- Job: one of four supports that hold a cat feeder's floor off the table.
- Datum: the level face round a socket in the feeder's floor, 15 mm across. The table is 26 mm below it.
- The socket's bore is 8.0 mm at the mouth and 7.8 mm at 8.9 mm up. There it steps out to 9.0 mm, and it is open at the top, 15 mm up.
- Underneath goes a silicone pad, 28.6 mm across and 2 mm thick. Its hollow plug, 26.2 mm across and 3.6 mm high, wants about 0.3 mm of squeeze a side.
- Load: 30 N downward, when a cat leans on the full feeder. The support must stay on when the feeder is lifted.
- Fitted by hand, without tools. Wet floors and washing-up water.
- 120,000 a year.

Table and pad leave 24 mm of height. I make a hollow ABS cup by injection moulding, 29.6 mm across at the sole and 15 mm at the top, where it meets the socket's face. The 2 mm wall leaves a 25.6 mm mouth, which squeezes the pad's plug by 0.3 mm a side. Cored from below, the cup has no thick section to sink.

A 12 mm stud on top holds it. Six small ribs reach out to 8 mm and fill the bore, while the core stays at 7.2 mm, so only narrow lines have to fit. Two barbs, 8.5 mm across, sit 9 mm up and click out over the socket's step with 0.35 mm of hold a side. To pass the bore, the stud must close by that much; a 1.3 mm slit splits it into two halves with 0.65 mm of room each. Two small slides in the mould form the stud's sides under the barbs.

The model, in CadQuery:

```python
"""Foot, upright: z is 0 at the sole, on the pad; the socket's face, the brief's datum, is at FOOT_H, 24 mm up."""

from math import cos, radians, sin, tan
import cadquery as cq


def polar(radius, angle):
    return radius * cos(radians(angle)), radius * sin(radians(angle))


WALL = 2.0
DRAFT = 1.0
FINE_DRAFT = 0.6  # ribs, bosses and bores
SEAM = 70
SHELL_DEPTH = 42
FOOT_SEAT = 2
FOOT_D = 29.6
FOOT_TOP_D = 15
PAD_T = 2
FOOT_H = SEAM - SHELL_DEPTH - FOOT_SEAT - PAD_T
STUD_D, STUD_L = 8, 12
STUD_STEP, STUD_BARB, STUD_BARB_W, STUD_SLIT = 9, 0.35, 4.4, 1.3  # the slit stud clicks over a step in its socket


def slope(length, angle=DRAFT):
    return abs(length) * tan(radians(angle))


def lathe(corners):
    """Revolves an (r, z) outline about the z axis."""
    return cq.Workplane("XZ").polyline(corners).close().revolve(360, (0, 0, 0), (0, 1, 0))


def foot_body(inset=0):
    line = ((FOOT_D / 2, 0), (12.9, FOOT_H / 2), (FOOT_TOP_D / 2, FOOT_H))
    start, middle, end = [(r - inset, min(z, FOOT_H - inset)) for r, z in line]
    return (
        cq.Workplane("XZ")
        .moveTo(*start)
        .threePointArc(middle, end)
        .lineTo(0, FOOT_H - inset)
        .lineTo(0, 0)
        .close()
        .revolve(360, (0, 0, 0), (0, 1, 0))
    )


top, step, core = FOOT_H + STUD_L, FOOT_H + STUD_STEP, STUD_D / 2 - 0.4
barb = STUD_D / 2 - slope(STUD_STEP, FINE_DRAFT) + STUD_BARB

stud = lathe(((0, FOOT_H), (core, FOOT_H), (core - 0.1, step), (core - 0.6, top), (0, top)))
stud = stud.faces(">Z").edges().fillet(0.6)

rib_r = 1 - slope(STUD_STEP - 2, FINE_DRAFT)
rib = lathe(((0, FOOT_H), (1, FOOT_H), (rib_r, step - 2), (rib_r - slope(2, 15), step), (0, step))).val()
ribs = [polar(STUD_D / 2 - 1, side + turn) for side in (0, 180) for turn in (-52, 0, 52)]

barbs = lathe(((0, step), (barb, step), (barb - 0.02, step + 0.5), (core - 0.6, top - 0.5), (0, top - 0.5)))
barbs = barbs.intersect(
    cq.Workplane("XY", origin=(0, 0, step)).rect(2 * STUD_D, STUD_BARB_W).extrude(top - step, taper=DRAFT)
)

bore = cq.Solid.makeCone(2 - slope(STUD_L), 2, STUD_L, cq.Vector(0, 0, FOOT_H), cq.Vector(0, 0, 1))
slit = cq.Workplane("XY", origin=(0, 0, FOOT_H)).rect(STUD_SLIT, 2 * STUD_D).extrude(STUD_L, taper=-FINE_DRAFT)

foot = foot_body().cut(foot_body(WALL)).union(stud)
for x, y in ribs:
    foot = foot.union(cq.Workplane(obj=rib.translate(cq.Vector(x, y, 0))))
foot = foot.union(barbs).cut(cq.Workplane(obj=bore)).cut(slit)

result = foot
```
